120 a year of a small post that holds a guard ring round an acoustic transducer, in sea water for a year at a time.

Six posts stand on a 138 circle on a plastic seat, whose top face is the datum. The seat has M6 threads, 15 deep. The guard ring is 15 thick and is held on top of the posts by M4 screws, which reach 8 below its underside. The transducer is 106 in diameter and its highest point is 78 above the seat; the ring's top must stand at least 5 above that.

A sideways shove of 300 N on the ring is shared by the six posts. Each must stand it even if the plastic under it has crept and gives no support.

The ring's top has to be at 83 or more, so with a ring of 15 the post must be at least 68 long. I make it 69, in bright titanium grade 5 bar of 8, turned at both ends. The bar needs no coating in the sea, and leaves 12 between post and transducer.

The weak place is the relief behind the M6 stud, with a core of 4.6. Each post takes 50 N at the ring's mid-height, 76.5 up, which is 3.8 N m. With no help from its shoulder, the core has 400 MPa, about half of the 828 at which grade 5 yields. A tight shoulder takes only a part of that off: its rim is 1 wide, and the whole 3.8 N m would press it into the plastic with over 110 MPa, which is too much for the seat. So I don't count on it.

The stud is 14 long, so it doesn't reach the end of its thread before the shoulder seats. The top is tapped M4, 12 deep, for 8 of screw.

The part in build123d (millimetres):

```python
"""Guard post."""

from build123d import *

PORT_D = 12.7
PORT_PITCH = 1.27
GUARD_POST_D = 8
GUARD_POST_L = 69
GUARD_STUD_L = 14
GUARD_STUD_RELIEF = 1.5
GUARD_POST_THREAD = 12
PITCH = {1.6: 0.35, 2.5: 0.45, 3: 0.5, 4: 0.7, 5: 0.8, 6: 1, 8: 1.25, 10: 1.5, 12: 1.75}
UP = (Align.CENTER, Align.CENTER, Align.MIN)
CUT = Mode.SUBTRACT


def facing(point, way):
    """A place at point whose z axis looks that way."""
    return Location(Plane(point, z_dir=way))


def bore(points, d, depth, way=(0, 0, -1)):
    """Holes of diameter d that start at the points and run that way."""
    with Locations(*[facing(p, way) for p in points]):
        Cylinder(d / 2, depth, align=UP, mode=CUT)


def turned(*outline):
    """Adds a body of revolution about z from its (radius, height) corners."""
    with BuildSketch(Plane.XZ) as section:
        Polygon(*outline, align=None)
    revolve(section.sketch, Axis.Z)


def stud_outline(d, length, relief):
    """Corners of a threaded stud under z = 0, with its relief and its lead-in."""
    core = d / 2 - 0.7 * (PORT_PITCH if d == PORT_D else PITCH[d])
    lead = d / 2 - core
    return [(0, -length), (core, -length), (d / 2, lead - length), (d / 2, -relief), (core, -relief), (core, 0)]


with BuildPart() as post:
    turned(*stud_outline(6, GUARD_STUD_L, GUARD_STUD_RELIEF), (GUARD_POST_D / 2, 0), (GUARD_POST_D / 2, GUARD_POST_L), (0, GUARD_POST_L))
    bore([(0, 0, GUARD_POST_L)], 4, GUARD_POST_THREAD)

result = post.part
```
